- Houses the vertical swivel from which a surgical microscope's head hangs.
- Datum: swivel axis, z = 0 at the underside of the carrier above.
- Carrier: a recess 60.05 across and 3 deep; four M6 screws on a 70 circle at 45 degrees reach 12.5 below z = 0.
- Two angular contact bearings, 30 x 55 x 13: the upper one's top at z = 0, the lower one's bottom at z = -45.
- A loose stop ring turns from z = -45.5 down. A 5 mm pin, on +x at radius 36, must stand 3.5 into its groove.
- A fixed handle surrounds the part with a bore of 84.6.
- Load: 25 kg hanging, and side pushes of 70 N, 440 below z = 0.
- 120 a year; wiped with disinfectant.

A side push makes 70 x 0.44 = 31 N m, and with bearing centres 32 mm apart each bearing takes about 1 kN sideways. Both seats therefore belong in one rigid piece, turned from aluminium bar.

The seats are 54.96 mm, a light press on the 55 mm rings, with a 47 mm land between them as the shoulder for both. On top, a spigot 60 mm across and 2.5 high centres the neck in its carrier, so the screws only clamp.

The M6 threads on the 70 mm circle set the outside: 84 mm leaves 4 mm of metal beyond them and 4.5 mm inside, and clears the handle. They are 16 deep.

A reamed 4.97 mm hole, 8 deep in the lower face, holds the stop pin by its press fit. The outside is painted.

The model, in FreeCAD:

```python
"""J4 neck. Hangs under the carrier, whose underside is z = 0."""

import math
import FreeCAD as App
import Part
from FreeCAD import Vector

BEARING = (30, 55, 13)
SEAT_FIT = 0.04
BEARING_SEAT = BEARING[1] - SEAT_FIT
DRAG_PIN_HOLE = 4.97
NECK_SPIGOT = (60, 2.5)
NECK_D = 84
NECK_L = 45
NECK_PCD = 70
DRAG_PIN_R = 36
Z = Vector(0, 0, 1)


def polar(r, angle):
    return (r * math.cos(math.radians(angle)), r * math.sin(math.radians(angle)))


def ring(pcd, count, start=0):
    return [polar(pcd / 2, start + 360 * k / count) for k in range(count)]


def at_z(points, z):
    return [Vector(x, y, z) for x, y in points]


def holes(points, out, d, depth):
    """Holes from points of a face that looks along out."""
    return [Part.makeCylinder(d / 2, depth, p, out * -1) for p in points]


def lathed(*profile, edge=0.5):
    """Revolves a closed profile of (diameter, z), given counter-clockwise, about Z, with its square outside corners chamfered."""
    points, corners = [Vector(d / 2, 0, z) for d, z in profile], []
    for a, b, c in zip(points[-1:] + points[:-1], points, points[1:] + points[:1]):
        before, after = (b - a).normalize(), (c - b).normalize()
        square = before.cross(after).y < -0.99
        corners += [b - before * edge, b + after * edge] if square else [b]
    face = Part.Face(Part.makePolygon(corners + corners[:1]))
    return face.revolve(Vector(0, 0, 0), Z, 360)


NECK_SCREWS = ring(NECK_PCD, 4, 45)

d, width = BEARING_SEAT, BEARING[2]
neck = lathed((d, -NECK_L), (NECK_D, -NECK_L), (NECK_D, 0), (NECK_SPIGOT[0], 0), NECK_SPIGOT, (d, NECK_SPIGOT[1]), (d, -width), (47, -width), (47, width - NECK_L), (d, width - NECK_L))
neck = neck.cut(holes(at_z(NECK_SCREWS, 0), Z, 6, 16))
neck = neck.cut(holes([Vector(DRAG_PIN_R, 0, -NECK_L)], Z * -1, DRAG_PIN_HOLE, 8))

result = neck
Part.show(result)
```
